Five insulated power devices in a server supply lose 19.5 W together. Design the heat sink that they share. Air at 35 °C or more is ducted along it, about 2.4 l/s through the whole case.

Datum: the board's surface, the devices' mounting plane and the sink's mid-length. M3 screws hold the devices, 16 mm above the board, at −24.5, −6.5, 5.5, 17.5 and 29.5 mm along. The first device is 22 mm wide, 20.5 mm high and 3.5 mm thick at its screw; the others are 10.2 mm wide, 19.3 mm high and 2.7 mm thick there. The screws are 8 mm long.

The sink stands on two bought solder pins, 24 mm apart and 2 mm behind the plane, with 1.58 mm knurls and collars 1.5 mm high. Though the devices are insulated, the sink is live in use, at 340 V.

Room: from −37 to +36 mm along; 11.5 mm in front of the plane, 13.5 mm behind; 31 mm high, less a soft pad. 60,000 a year.

Air runs lengthwise, so the fins should too, and an extrusion gives them in one pass. It is 6063-T6, sawn to 71 mm, drilled and tapped.

A 4 mm spine carries the devices. Above them, from 21.6 mm up, three fins 22 mm wide pass over both sides. Behind the spine, where no devices stand, four more fins 7 mm deep fill the height. One place in their row is left out at 16 mm, because the screws come through there.

The surface is about (3 × 36 + 4 × 14 + 2 × 24) × 71 mm = 0.015 m². I estimate 2 to 2.5 K/W in the duct, so 40 to 50 K over the air around it; this is to be tested.

Fins are 1 mm thick with 2.4 mm gaps. The top is 29.4 mm above the board, leaving 1.6 mm for the pad. The underside starts at 1.5 mm, on the pins' collars, and has two 1.5 mm bores for the knurls.

The part in CadQuery (millimetres):

```python
"""Primary sink. x = 0 is its mid-length and z = 0 the board's surface; y = 0 is the middle of the spine, so the devices' plane is y = 2."""

import cadquery as cq

M3 = 3
SPINE, SINK_HEIGHT, FIN, FIN_PITCH, FINS = 4, 29.4, 1, 3.4, 3
COMB, COMB_FINS = 7, (3, 5, 6, 7)               # the primary sink's back carries more fins, with a gap at the screws
SINK_PIN = 1.5
SINK_PIN_DEPTH = 4
SINK_LIFT = 1.5
DEVICE_Z = 16
PRIMARY_SINK, PRIMARY_SIZE, PRIMARY_PINS = (130.5, -9), (71, 22), 24
DEVICE_X = {"D1": 106, "Q1": 124, "D2": 136, "Q2": 148, "Q3": 160}


def device_holes():
    """Along the primary sink, from its middle."""
    return [x - PRIMARY_SINK[0] for x in DEVICE_X.values()]


def heat_sink(length, width, screws, pins, comb):
    """Fins on both sides above the devices, and those of the comb on the back."""
    sink = (
        cq.Workplane("YZ", origin=(-length / 2, 0, 0))
        .moveTo(0, (SINK_LIFT + SINK_HEIGHT) / 2)
        .rect(SPINE, SINK_HEIGHT - SINK_LIFT)
        .extrude(length)
        .pushPoints([(0, SINK_HEIGHT - n * FIN_PITCH - FIN / 2) for n in range(FINS)])
        .rect(width, FIN)
        .extrude(length)
        .pushPoints([(-(SPINE + COMB) / 2, SINK_HEIGHT - n * FIN_PITCH - FIN / 2) for n in comb])
        .rect(COMB, FIN)
        .extrude(length)
        .edges("|X")
        .fillet(0.4)
    )
    screw_holes = (
        cq.Workplane("XZ", origin=(0, SPINE / 2, 0))
        .pushPoints([(x, DEVICE_Z) for x in screws])
        .circle(M3 / 2)
        .extrude(SPINE)
    )
    pin_holes = (
        cq.Workplane("XY", origin=(0, 0, SINK_LIFT))
        .pushPoints([(s * pins / 2, 0) for s in (-1, 1)])
        .circle(SINK_PIN / 2)
        .extrude(SINK_PIN_DEPTH + 0.5)
    )
    return sink.cut(screw_holes).cut(pin_holes)


result = heat_sink(*PRIMARY_SIZE, device_holes(), PRIMARY_PINS, COMB_FINS)
```
